Where a switch's 20 mm drive stub comes out through the front plate, a fixed ring has to fill the opening round it and cover the retaining ring behind. Taking the seal housing's front face as zero, the plate's back is at 6 mm and its front at 11 mm, with a 42.4 mm opening; a bush flange and retaining ring stand up to 4 mm high within 30 mm diameter, and four screw heads leave 49 mm free between them. It carries no working load, but the stub turns beside it 3,000 times in dusty indoor air and must not be scratched if they touch; we build 600 switches a year.

The ring needs no screws if the plate traps it. Its flange is 48 mm across and 6 mm thick, which fits between the screw heads and fills the space between housing and plate. The 42 mm front part passes through the plate's opening with 0.2 mm clearance all round and stands 0.5 mm proud.

Behind, a recess 34 mm across and 5 mm deep clears the bush flange by 2 mm and the retaining ring by 1 mm in height. The bore is 22 mm, so the stub turns about 1 mm clear.

Acetal won't mark the steel stub if the ring sits off centre, and needs no coating. At 600 a year it is turned from rod; a mould would not pay for so simple a ring.

CAD program (build123d, mm):

```python
"""Collar. Covers the circlip and fills the end plate's opening round the stub. Its back is z = 0."""

from math import dist
from build123d import *

BODY_L = 1250
FRONT_X = -BODY_L / 2
SEAT_X = -613
CARTRIDGE_FLANGE_T = 6
CARTRIDGE_X = SEAT_X - CARTRIDGE_FLANGE_T
COLLAR_D, COLLAR_BORE, COLLAR_PROUD = 42, 22, 0.5
COLLAR_FLANGE_D, COLLAR_RECESS_D = 48, 34
PLATE_T = 5
PLATE_X = FRONT_X - PLATE_T


def outline(points, plane=Plane.XY):
    """A closed sketch through (u, v) or (u, v, corner radius)."""
    with BuildSketch(plane) as sketch:
        with BuildLine():
            Polyline(*[p[:2] for p in points], close=True)
        make_face()
        for radius in sorted({p[2] for p in points if len(p) == 3}):
            corners = [p[:2] for p in points if p[2:] == (radius,)]
            fillet([v for v in sketch.vertices() if any(dist((v.X, v.Y), p) < 0.01 for p in corners)], radius)
    return sketch.sketch


def half_section(*points):
    """The section of a round piece, as (radius, z), to revolve about Z."""
    return outline(points, Plane.XZ)


step, length = CARTRIDGE_X - FRONT_X, CARTRIDGE_X - PLATE_X + COLLAR_PROUD
with BuildPart() as part:
    revolve(half_section((COLLAR_RECESS_D / 2, 0), (COLLAR_FLANGE_D / 2, 0), (COLLAR_FLANGE_D / 2, step), (COLLAR_D / 2, step), (COLLAR_D / 2, length),
                         (COLLAR_BORE / 2, length), (COLLAR_BORE / 2, step - 1), (COLLAR_RECESS_D / 2, step - 1)), Axis.Z)
    chamfer(part.faces().sort_by(Axis.Z)[-1].edges(), 0.4)

result = part.part
```
